Carries a balance pan on four sprung buffers and passes its load to the weighing cell.

Datum: pan axis, top of the housing's deck.

- Cell: a 23 mm round face at 4.5 mm height, with M4 screws at x ±5.5, y 0 and 3 mm pins at x ±5.5, y 7, which stand 4 mm proud.
- Buffers at x ±68, y ±68: 5 mm stems that slide vertically. Each has a clip whose upper face is at 3.5 mm, and a spring, 11 mm outside and 8.2 mm inside, whose lower end is at 6 mm.
- Each spring pushes down with 47 N at rest and 70 N under overload.
- Housing: a collar round the cell's opening, 44 mm wide at the foot, 38 mm at the top and 3 mm high. Spills must not get past it, yet nothing may touch.
- Above: a fixed plate at 11.3 mm, with a hole over each buffer.
- Wiped in place with 70% ethanol.
- 4,000 per year.

Between deck and fixed plate there are 11.3 mm, and the load has to cross from four corners to a 23 mm face. I cast a cross in aluminium A380: it is light, and ribs and spring seats come out of the die.

The arms are channels 8 mm high with 2.5 mm walls, open below, so that their tops shed liquid. An overloaded spring puts 70 N on an arm 70 mm from the hub, or 4,900 N mm. In the channel's root, about 29 mm wide, that gives some 65 MPa; A380 yields at about 160.

The arms clear the deck by 2 mm and the plate by 1.3 mm. Round the hub a skirt hangs 1 mm below the collar's top, outside it, so drips fall on the deck and no seal adds force.

At each buffer a 4 mm spigot centres the spring and lengthens the stem's guide to 6.5 mm. The guides are reamed to 5.3 mm, and the pin holes to 3.05 mm, which squares the cross to the cell.

The model, in CadQuery:

```python
"""Pan support. A cross with its ribs below and a skirt over the housing's collar: it sheds spills and has no pocket under the fixed plate's holes.

The origin lies on the pan axis, level with the arms' lower edges, 2 mm above the deck.
SUPPORT_Z, HUB_Z and SPRING_Z are heights above the bench, on which the deck's top lies at 74 mm.
"""

import math
import cadquery as cq

BUFFER = 68
BUFFERS = [(x, y) for x in (-BUFFER, BUFFER) for y in (-BUFFER, BUFFER)]
SUPPORT_Z, SUPPORT_H, SUPPORT_T, HUB_D, HUB_Z, SUPPORT_ROOT, SUPPORT_TIP, SUPPORT_PAD = 76, 8, 2.5, 53, 78.5, 34, 16, 18
SPRING_Z = 80
CONE_SCREWS = [(-5.5, 0), (5.5, 0)]
CONE_PINS = [(-5.5, 7), (5.5, 7)]
PIN_SLIP = 3.05


def tan(degrees):
    return math.tan(math.radians(degrees))


def pegs(places, z, d, h, draft=1):
    """Drafted bosses or core pins, d across at their tips, which lie at the places given; they widen over h, up or down."""
    root = d / 2 + abs(h) * tan(draft)
    peg = cq.Solid.makeCone(d / 2, root, abs(h), cq.Vector(0, 0, 0), cq.Vector(0, 0, math.copysign(1, h)))
    return cq.Workplane("XY", origin=(0, 0, z)).pushPoints(places).eachpoint(lambda loc: peg.moved(loc), True)


def turned(profile):
    """A solid of revolution about z from (radius, z) points."""
    return cq.Workplane("XZ").polyline(profile).close().revolve(360, (0, 0, 0), (0, 1, 0))


REACH = BUFFER * math.sqrt(2)
SUPPORT_STEP, PAD_Z, HEAD_Z = REACH - 8, SPRING_Z - SUPPORT_T, HUB_Z + SUPPORT_T


def support_arm(start, end, inset):
    half = lambda r: (SUPPORT_ROOT + (SUPPORT_TIP - SUPPORT_ROOT) * r / REACH) / 2 - inset
    return [(start, -half(start)), (end, -half(end)), (end, half(end)), (start, half(start))]


machined = True

hub, under, over, skirt = HUB_Z - SUPPORT_Z, PAD_Z - SUPPORT_Z, SPRING_Z - SUPPORT_Z, HUB_D / 2 - SUPPORT_T
steps = turned([(0, hub), (skirt - 0.3, hub), (skirt, 0), (SUPPORT_STEP, 0), (SUPPORT_STEP + 0.2, under), (2 * REACH, under), (2 * REACH, over),
                (SUPPORT_STEP + 0.3, over), (SUPPORT_STEP, SUPPORT_H), (0, SUPPORT_H)])

arm = cq.Workplane("XY").polyline(support_arm(HUB_D / 2 - 7, REACH, 0)).close().extrude(SUPPORT_H, taper=2)
pad = cq.Sketch().rect(SUPPORT_PAD, SUPPORT_PAD).vertices().fillet(4)
outline = support_arm(HUB_D / 2, SUPPORT_STEP - SUPPORT_T, SUPPORT_T)
pocket_sketch = cq.Sketch().polygon([*outline, outline[0]]).vertices().fillet(2)
pocket = cq.Workplane("XY").placeSketch(pocket_sketch).extrude(SUPPORT_H - SUPPORT_T, taper=4)

support = cq.Workplane("XY").circle(HUB_D / 2).extrude(SUPPORT_H, taper=2)
for angle in (45, 135, 225, 315):
    support = support.union(arm.rotate((0, 0, 0), (0, 0, 1), angle))
for x, y in BUFFERS:
    support = support.union(cq.Workplane("XY", origin=(x, y, 0)).placeSketch(pad).extrude(SUPPORT_H, taper=2))
support = support.intersect(steps)
for angle in (45, 135, 225, 315):
    support = support.cut(pocket.rotate((0, 0, 0), (0, 0, 1), angle))
support = support.union(pegs(BUFFERS, SUPPORT_H, 7, over - SUPPORT_H, 2))
support = support.cut(pegs(CONE_SCREWS, HEAD_Z - SUPPORT_Z, 8.8, SUPPORT_Z + SUPPORT_H - HEAD_Z, 3))

level = lambda z: [face for face in support.faces("|Z").vals() if abs(face.Center().z - z) < 0.01]
roots = [edge for z in (hub, SUPPORT_H - SUPPORT_T, HEAD_Z - SUPPORT_Z) for face in level(z) for edge in face.Edges()]
roots += [edge for face in level(over) for wire in face.innerWires() for edge in wire.Edges()]
support = support.newObject(roots).fillet(0.5)

if machined:
    for places, d in ((BUFFERS, 5.3), (CONE_SCREWS, 4.5), (CONE_PINS, PIN_SLIP)):
        support = support.cut(cq.Workplane("XY").pushPoints(places).circle(d / 2).extrude(SUPPORT_H))

result = support
```
